A 967 kg off-road vehicle has six independently sprung wheels, each on two welded wishbones. This part is one of a wishbone's two legs. It joins two parallel pivot sleeves, both 30 mm in outside diameter, whose axes are 230 mm apart; its centreline meets the outer sleeve 32 mm further along the axes than the inner one. In a hard turn it carries 3.8 kN along its length, as push or pull, and it may strike rocks. On half of the wishbones the edge of a flat plate is also welded on top of it. Sand, stones and mud reach it on all sides. We need 240 a year.

With an offset of 32 mm over 230 mm, the leg is 232.2 mm between the axes and leans 7.9 degrees.

A round tube takes push, pull and a knock from any side equally well. I choose 25 × 3 mm in S355. The 3.8 kN over 207 mm² is only 18 MPa; the rock decides. If one loads the middle with 3 kN, the bending is 3,000 × 232 / 4 = 174 N m, or 170 MPa, about half the yield strength.

The tube is sawn 4 mm short of each axis, to 224.2 mm. Both ends are then notched to 30.2 mm, along the sleeves' axes and so 7.9 degrees off square to the tube. The notch reaches past the sawn end all round, so the whole rim sits on the sleeve with 0.1 mm of gap and can be welded without filling. Sawing and notching need no special tools.

The part in OpenSCAD (millimetres):

```openscad
// Short wishbone leg.

$fn = 96;

ARM_L = 230;
SLEEVE_D = 30;
LEG_D = 25;
LEG_WALL = 3;
REAR_LEG_Y = [-50, -18];

// A wishbone leg's length between the two pivots, and its angle to the axle.
function leg_size(ys) = [
    norm([ARM_L, ys[1] - ys[0]]),
    atan2(abs(ys[1] - ys[0]), ARM_L)
];

LEG_SHORT = 4;  // the sawn tube ends so far short of each pivot's axis
ys = REAR_LEG_Y;

size = leg_size(ys);
length = size[0];
angle = size[1];

module leg() {
    difference() {
        translate([LEG_SHORT, 0, 0])
            rotate([0, 90, 0])
                cylinder(d = LEG_D, h = length - 2 * LEG_SHORT);

        rotate([0, 90, 0])
            cylinder(d = LEG_D - 2 * LEG_WALL, h = length);

        // notches for the sleeves
        for (x = [0, length])
            translate([x, 0, 0])
                rotate([0, -angle, 0])
                    cylinder(d = SLEEVE_D + 0.2, h = 80, center = true);
    }
}

leg();
```
